Two servomotors on a robot's turret need a roof against brass grit and splashes, and this part is its curved skin, 196 mm wide between two flat side walls that are welded to it. Measured from where the shoulder motor's level axis leaves its seat, the skin starts 4 mm along that axis; the motor is 130 mm square and 198 mm long, its plug sockets stand 95 mm up, and the second motor's upright encoder cap, 80 mm across, has its top 61 mm up and its centre 151 mm behind, and that motor's body under the cap reaches 39 mm up and 222 mm behind. The turret offers a flat front face 131 mm ahead, with M6 threads 39 mm along and 13 mm down, and 63 mm along and 63 mm down; 400 a year, and it comes off for service.

One strip of sheet can run over both motors: up the front face, round the shoulder motor, back along a sloping roof and down behind the encoder cap. It's 2 mm mild steel, which welds easily to the side walls and stands a knock.

The front bend has an inside radius of 132 mm, with its centre 18 mm above the shoulder motor's axis, so it clears the motor and the sockets above it. The roof falls towards the rear, so splashes run off. A second bend of 60 mm turns the tail down past the cap to 43 mm above the axis. There its inner edge hangs 3.6 mm over the rear edge of the second motor's body. A tail that ran on down to 40 mm would leave only 0.6 mm, less than a rolled and welded hood can hold.

Bends this large are rolled. The blank is laser-cut with its two 7 mm holes, which give the M6 screws some play for a welded hood. The lower front corner next to the turret is cut off at a slant.

At 400 a year a pressing tool for this shape wouldn't pay.

The part in CadQuery (millimetres):

```python
"""Hood shell. Z is up and X points ahead; the shoulder motor's axis runs along Y and leaves its seat at (75, 5, 425)."""

import cadquery as cq

SHOULDER_X = 75
SHROUD_R = 130
TURRET_FRONT = SHOULDER_X + SHROUD_R
HOOD_T, HOOD_Y, HOOD_W = 2, 9, 196
HOOD_PATH = [(TURRET_FRONT + 2, 330), (TURRET_FRONT + 2, 612, 132), (-116, 534, 60), (-146, 468)]  # the tail ends clear of the second motor's body
HOOD_FRONT_SCREWS = [(44, 412), (68, 362)]


def beside(path, t, side):
    """The corners of the left (1) or right (-1) face of a sheet whose middle runs through the path."""
    ways = [(cq.Vector(*b[:2]) - cq.Vector(*a[:2])).normalized() for a, b in zip(path, path[1:])]
    out = []
    for p, a, b in zip(path, [ways[0], *ways], [*ways, ways[-1]]):
        q = cq.Vector(*p[:2]) + cq.Vector(-a.y - b.y, a.x + b.x) * (side * t / 2 / (1 + a.dot(b)))
        out.append((q.x, q.y))
    return out


inside = beside(HOOD_PATH, HOOD_T, 1)
outside = beside(HOOD_PATH, HOOD_T, -1)

hood = (
    cq.Workplane("XZ", origin=(0, HOOD_Y + HOOD_W, 0))
    .polyline(outside + inside[::-1])
    .close()
    .extrude(HOOD_W)
)

# both bends turn left; the inside is rounded first so the sheet never gets cut through
for k in (1, 2):
    radius = HOOD_PATH[k][2]
    for (x, z), r in ((inside[k], radius), (outside[k], radius + HOOD_T)):
        corner = cq.selectors.NearestToPointSelector((x, HOOD_Y + HOOD_W / 2, z))
        hood = hood.edges("|Y").edges(corner).fillet(r)

front_cuts = (
    cq.Workplane("YZ", origin=(TURRET_FRONT - 2, 0, 0))
    .polyline([(HOOD_Y, 440), (0, 440), (0, 320), (70, 320)])
    .close()
    .pushPoints(HOOD_FRONT_SCREWS)
    .circle(7 / 2)
    .extrude(8)
)

result = hood.cut(front_cuts)
```
